The canopy covers the electronics on top of a racing quadcopter, gives it its look and shows red light from a lens fixed beneath it. With the origin at the craft's centre on the ground and the nose toward −y, it stands on a deck at z 30, half width 13.8 mm at y −44, 30.5 at y 8 and 21 at y 40, where 1.7 mm screws rise to z 33.8 at (±9.6, −19) and (±19.2, 25.6); the lens hangs at z 41.3 from screws at (0, −5) and (0, 9), and a tinted visor is glued on top between y −39.8 and −15. Below are a board 34 mm wide from y −11.5 to 41.2, its corners rounded to 3 mm, with its top at z 33.9 and parts up to z 37.4, a USB socket at x −5.5 and a switch lever at x 5.2, both facing the tail, and a 21.6 mm wide camera, reaching 8 mm above its pivot at y −60.5, z 24.5, which tilts 30° up; crashes are normal, and 60,000 are made yearly.

This is the face of the product and it gets knocked, so it is ABS, which takes a gloss from a polished mould and is tough at 1.1 mm.

The skin is a smooth vault, 21 mm wide at the nose and 57 mm at its widest, with a dome to z 47.2 over the middle. The dome makes height for two bosses that end at z 41.3 and carry the lens. Four more bosses stand on the deck with 1.4 mm pilots.

Nose and side windows show the lens. A bead, 1.4 mm wide and 0.6 high, runs round them and stiffens the cut skin. A raised coaming frames a tinted visor, and two slots vent the dome.

The nose is cut away up to z 33.2 and higher at its tip, so the camera can tilt. The rear wall has ports 10 and 8.6 mm wide, open to the deck. Their edges lean 3.5°, so the mould halves shut there without a slide.

The skin draws in toward the tail, but only to a width of 37 mm, for the sake of the board's two rear corners. At 35.5 mm its inner face would run 0.2 mm into their top edge near (±16.9, 39); at 37 mm it clears them by 0.3 mm, and the skin still stands wholly on the deck.

CAD program (build123d, mm):

```python
"""Canopy."""

import functools
import math
from bisect import bisect
from itertools import accumulate
from build123d import *

ROTOR_X = 78                    # the rotors stand on a square of 156
DRAFT = 0.6
SHUT_OFF = 3.5                  # the lean of an edge at which one half of a mould shuts on the other
DECK_Z = 30
SHELL = 1.1
PILOT_D = 1.35
BOSS_D = 3.6
DECK_FRONT_Y = -49
CHEEK_OUT = 12.9
BELL_TOP_Z = 41
HUB_TOP_Z = 50
CANOPY = [(-62, 10.5, 36.6, 4), (-46, 12, 38.2, 3.8), (-30, 14.6, 39.8, 3.4), (-17, 18.4, 41, 3.1), (-6, 25, 42, 3), (4, 28.6, 42.5, 3), (14, 27.4, 42.4, 2.8), (28, 22.2, 41.4, 2.6), (43, 18.4, 39.6, 3)]      # the last half width clears the board's corners
DOME = [(-39.8, 5, 39.9, 3), (-33, 7.8, 42.8, 2.5), (-23, 9.8, 46.2, 2.5), (-10, 11, 47.2, 2.5), (6, 10.8, 47, 2.5), (21, 9.8, 45.2, 2.4), (37, 6, 39.4, 2.3)]
DOME_BASE_Z = 35.5
COAMING = [(0, -41), (5.4, -41), (10.2, -27), (13.8, -9), (11.8, 4), (11.4, 22), (12.6, 30)]
COAMING_W, COAMING_H = 1.4, 1.3
RIM = [(0, -58.2), (5.2, -58.2), (7.6, -54.6), (10, -44.3), (12.2, -33), (15.4, -21.5), (17.4, -14.6), (22.4, -7.8), (26.2, -0.6), (27.2, 4), (25.6, 11), (22.8, 18)]
RIM_W, RIM_H = 1.4, 0.6
FLANK_SCOOP, SCOOP_Z = [(10.9, -46), (13, -46), (13, -51), (10.5, -51), (10.3, -49)], 34
HOOD_EDGE, HOOD_EDGE_Z = [(0, -26), (3.6, -24.5), (7.5, -16), (11.6, -14.5)], 47.5
COCKPIT = [(2.8, -35), (5.8, -25), (6.4, -13)]          # the opening under the visor
NOSE_WINDOW = [(0, -57), (4.4, -57), (6.4, -54), (8.8, -44), (11, -33), (14.2, -21.4), (14.8, -16.6), (13.4, -17.6), (11.3, -27), (6.3, -42.2), (0, -42.2)]
SIDE_WINDOW = [(16.5, -14.8), (21.9, -7.4), (26, 3), (23.6, 12), (19.6, 18), (18.6, -1)]
COCKPIT_WINDOW = [(11, -16), (12.6, -9), (11.2, -0.5), (10.4, -0.5), (10.6, -9)]
HOOD_VENT = [(7.2, 9), (6.2, 18), (2.6, 27)]
LENS_SCREWS = [(0, -5), (0, 9)]
LENS_PAD_Z = 41.3
CANOPY_SCREWS = [(x * s, y) for x, y in ((9.6, -19), (19.2, 25.6)) for s in (1, -1)]
CAMERA_NOTCH_Z = 33.2
USB_X = -5.5
SWITCH_X = 5.2
PORT_TOP_Z = 37.4


def mirrored(half):
    """A closed outline from its half at x >= 0."""
    return [*half, *((-x, y) for x, y in reversed(half) if x)]


def flipped(points):
    return [(-x, y) for x, y in points]


def outline(points, radius=0):
    corners = [b for a, b, c in zip([points[-1], *points], points, [*points[1:], points[0]])
               if abs((b[0] - a[0]) * (c[1] - b[1]) - (b[1] - a[1]) * (c[0] - b[0])) > 1e-9]
    area = sum(a[0] * b[1] - a[1] * b[0] for a, b in zip(corners, [*corners[1:], corners[0]]))
    with BuildSketch() as sketch:
        Polygon(*(corners if area > 0 else corners[::-1]), align=None)
        if radius:
            fillet(sketch.vertices(), radius)
    return sketch.sketch


def rectangle(x0, x1, y0, y1, radius=0):
    return outline([(x0, y0), (x1, y0), (x1, y1), (x0, y1)], radius)


def band(points, width):
    """A strip of that width along a line, mitred at its bends."""
    line = [Vector(*p) for p in points]
    normals = [(b - a).normalized().cross(Vector(0, 0, 1)) for a, b in zip(line, line[1:])]
    mitres = [(m + n) / (1 + m.dot(n)) for m, n in zip([normals[0], *normals], [*normals, normals[-1]])]
    left, right = ([(p.X + side * m.X, p.Y + side * m.Y) for p, m in zip(line, mitres)] for side in (width / 2, -width / 2))
    return outline(left + right[::-1])


def pad(sketch, z0, z1, draft=DRAFT, mode=Mode.ADD):
    """Extrudes a sketch from z0 to z1, up or down, narrowing by the draft."""
    start = Plane((0, 0, z0), x_dir=(1, 0, 0), z_dir=(0, 0, 1)) * sketch
    faces = start.faces() if z1 > z0 else [-face for face in start.faces()]
    return extrude(faces, amount=abs(z1 - z0), dir=(0, 0, 1 if z1 > z0 else -1), taper=draft, mode=mode)


def posts(places, d, z0, z1, draft=DRAFT, mode=Mode.ADD):
    """Round bosses or holes, d across at z0 and narrowing toward z1."""
    small = d - 2 * abs(z1 - z0) * math.tan(math.radians(draft))
    low, high = (d, small) if z1 > z0 else (small, d)
    with Locations(*[(x, y, (z0 + z1) / 2) for x, y in places]):
        if draft:
            Cone(low / 2, high / 2, abs(z1 - z0), mode=mode)
        else:
            Cylinder(d / 2, abs(z1 - z0), mode=mode)


def bores(places, d, z0, z1, draft=0):
    posts(places, d, z0, z1, draft, Mode.SUBTRACT)


def lead_in(places, d, z, way, size=0.3):
    """Chamfers the mouth of a bore that runs from z upward (1) or downward (-1)."""
    bores(places, d + 2 * size, z, z + way * (size + 0.1), 45)


def pilots(places, z, depth, d=PILOT_D, draft=0):
    """Holes for thread-forming screws, upward from z, or downward if depth is negative."""
    bores(places, d, z, z + depth, draft)
    lead_in(places, d, z, math.copysign(1, depth), 0.2)


def along_x(sketch, x0, x1, mode=Mode.ADD):
    """Extrudes a sketch in (y, z)."""
    return extrude(Plane.YZ.offset(x0) * sketch, amount=x1 - x0, dir=(1, 0, 0), mode=mode)


def arch(y, half, top, power, base):
    """One section of a sculpted cover: a superellipse over base, its sides leaning in by 2.5 degrees."""
    high, lean = top - base, math.tan(math.radians(2.5)) * (top - base)
    turns = [k * math.pi / 400 for k in range(401)]
    rise = [abs(math.sin(t)) ** (2 / power) if 0 < k < 400 else 0 for k, t in enumerate(turns)]
    fine = [Vector((half - lean * r) * math.copysign(abs(math.cos(t)) ** (2 / power), math.cos(t)), y, base + high * r) for t, r in zip(turns, rise)]
    run = [0, *accumulate((b - a).length for a, b in zip(fine, fine[1:]))]
    spots = [(bisect(run, s := run[-1] * k / 16) - 1, s) for k in range(1, 16)]
    points = [fine[0], *(fine[i] + (fine[i + 1] - fine[i]) * ((s - run[i]) / (run[i + 1] - run[i])) for i, s in spots), fine[-1]]
    ways = [Vector(-lean, 0, way * high).normalized() * (run[-1] / 16) for way in (1, -1)]
    return Wire([Edge.make_spline(points, ways, parameters=list(range(17)), scale=False), Edge.make_line(fine[-1], fine[0])])


def faired(rows, count):
    """Rows at even steps, on curves that pass through the given ones and never overshoot them."""
    steps = [b[0] - a[0] for a, b in zip(rows, rows[1:])]
    rates = [[(v - u) / h for u, v in zip(a, b)] for a, b, h in zip(rows, rows[1:], steps)]
    slopes = [rates[0], *([2 * p * q / (p + q) if p * q > 0 else 0 for p, q in zip(a, b)] for a, b in zip(rates, rates[1:])), rates[-1]]
    out = []
    for i in range(count):
        y = rows[0][0] + i * sum(steps) / (count - 1)
        k = min(bisect([r[0] for r in rows], y), len(steps)) - 1
        t, h = (y - rows[k][0]) / steps[k], steps[k]
        out.append([(1 + 2 * t) * (1 - t) ** 2 * a + t * (1 - t) ** 2 * h * p + t * t * (3 - 2 * t) * b + t * t * (t - 1) * h * q
                    for a, b, p, q in zip(rows[k], rows[k + 1], slopes[k], slopes[k + 1])])
    return out


def sculpted(rows, base, inset, front, rear):
    """A smooth body along y, inset from its skin; front and rear move its ends inward."""
    rows = faired([(rows[0][0] + front, *rows[0][1:]), *rows[1:-1], (rows[-1][0] - rear, *rows[-1][1:])], 14)
    near = [(rows[max(k - 1, 0)], rows[min(k + 1, len(rows) - 1)]) for k in range(len(rows))]
    thick = [[inset * math.hypot(1, (b[i] - a[i]) / (b[0] - a[0])) for i in (1, 2)] for a, b in near]
    return Solid.make_loft([arch(y, half - side, top - crown, power, base) for (y, half, top, power), (side, crown) in zip(rows, thick)])


@functools.cache
def canopy_body(inset=0):
    """The canopy's skin; inset, a room that is open below and at the nose."""
    rear = CANOPY[-1][0] - max(inset, 0)
    with BuildPart() as body:
        add(sculpted(CANOPY, DECK_Z - (inset > 0), inset, -(inset > 0), -0.5))
        along_x(outline([(rear + 0.05, DECK_Z - 2), (rear + 5, DECK_Z - 2), (rear + 5, HUB_TOP_Z), (rear - 0.5, HUB_TOP_Z)]), -ROTOR_X, ROTOR_X, Mode.SUBTRACT)
    return body.part


@functools.cache
def dome_body(inset=0):
    return sculpted(DOME, DOME_BASE_Z - (inset > 0), inset, inset, inset)


@functools.cache
def hood_body(inset=0):
    """The dome behind the visor."""
    with BuildPart() as hood:
        add(dome_body(inset))
        pad(visor_plan(), HOOD_EDGE_Z, DOME_BASE_Z - 2, SHUT_OFF, Mode.SUBTRACT)
    return hood.part


def visor_plan(gap=0):
    edge = [(x, y - gap) for x, y in HOOD_EDGE]
    return outline(mirrored([(0, DOME[0][0] - 2), (edge[-1][0], DOME[0][0] - 2), *edge[::-1]]))


@functools.cache
def canopy_windows():
    """The nose and side windows, and the hood's two vents."""
    with BuildPart() as windows:
        for window in (mirrored(NOSE_WINDOW), SIDE_WINDOW, flipped(SIDE_WINDOW)):
            pad(outline(window, 0.6), BELL_TOP_Z + 4, DECK_Z + 3, 0)
        for window in (COCKPIT_WINDOW, flipped(COCKPIT_WINDOW)):
            pad(outline(window, 0.15), BELL_TOP_Z + 4, DECK_Z + 3, 0)
        for vent in (HOOD_VENT, flipped(HOOD_VENT)):
            pad(band(vent, 1.5), HUB_TOP_Z, LENS_PAD_Z + 0.4, 0)
    return windows.part


@functools.cache
def canopy_notches():
    """Room for the camera, and the ports for USB plug and switch in the rear wall."""
    nose, rear = CANOPY[0][0], CANOPY[-1][0]
    with BuildPart() as notches:
        along_x(outline([(nose - 2, DECK_Z - 1), (nose - 2, CAMERA_NOTCH_Z + 2.9), (nose + 3, CAMERA_NOTCH_Z), (DECK_FRONT_Y - 3, CAMERA_NOTCH_Z), (DECK_FRONT_Y + 2, DECK_Z - 1)]), -CHEEK_OUT, CHEEK_OUT)
        for x, half in ((USB_X, 5), (SWITCH_X, 4.3)):
            pad(rectangle(x - half, x + half, rear - 3, rear + 0.6), DECK_Z - 1, PORT_TOP_Z, SHUT_OFF)
    return notches.part


@functools.cache
def canopy_scoops():
    with BuildPart() as scoops:
        for scoop in (FLANK_SCOOP, flipped(FLANK_SCOOP)):
            pad(outline(scoop), BELL_TOP_Z, SCOOP_Z)
    return scoops.part


with BuildPart() as rim:                                              # a bead round the nose and side windows
    pad(band(flipped(RIM[:0:-1]) + RIM[1:], RIM_W), DECK_Z + 1, HUB_TOP_Z - 5, 0)
    add(canopy_body(-RIM_H), mode=Mode.INTERSECT)
with BuildPart() as coaming:
    pad(band(flipped(COAMING[:0:-1]) + COAMING[1:], COAMING_W), DOME_BASE_Z, HUB_TOP_Z, 0)
    add(canopy_body(-COAMING_H), mode=Mode.INTERSECT)
with BuildPart() as bosses:
    posts(CANOPY_SCREWS, BOSS_D + 0.5, HUB_TOP_Z - 5, DECK_Z, 1)
    add(canopy_body(SHELL / 2), mode=Mode.INTERSECT)
with BuildPart() as hood_bosses:
    posts(LENS_SCREWS, BOSS_D + 0.3, HUB_TOP_Z, LENS_PAD_Z, 1)
    add(dome_body(SHELL / 2), mode=Mode.INTERSECT)
with BuildPart() as canopy:
    add(canopy_body())
    add(hood_body())
    add(coaming.part)
    add(rim.part)
    add(canopy_body(SHELL), mode=Mode.SUBTRACT)
    add(hood_body(SHELL), mode=Mode.SUBTRACT)
    pad(outline(mirrored(COCKPIT), 0.8), LENS_PAD_Z + 1.4, DOME_BASE_Z, 0, Mode.SUBTRACT)
    add(canopy_windows(), mode=Mode.SUBTRACT)
    add(canopy_notches(), mode=Mode.SUBTRACT)
    add(canopy_scoops(), mode=Mode.SUBTRACT)
    add([bosses.part, hood_bosses.part])
    for places, z, depth in ((CANOPY_SCREWS[:2], DECK_Z, 8.4), (CANOPY_SCREWS[2:], DECK_Z, 5.4), (LENS_SCREWS, LENS_PAD_Z, 4.3)):
        pilots(places, z, depth, PILOT_D + 0.05, DRAFT)

result = canopy.part
```
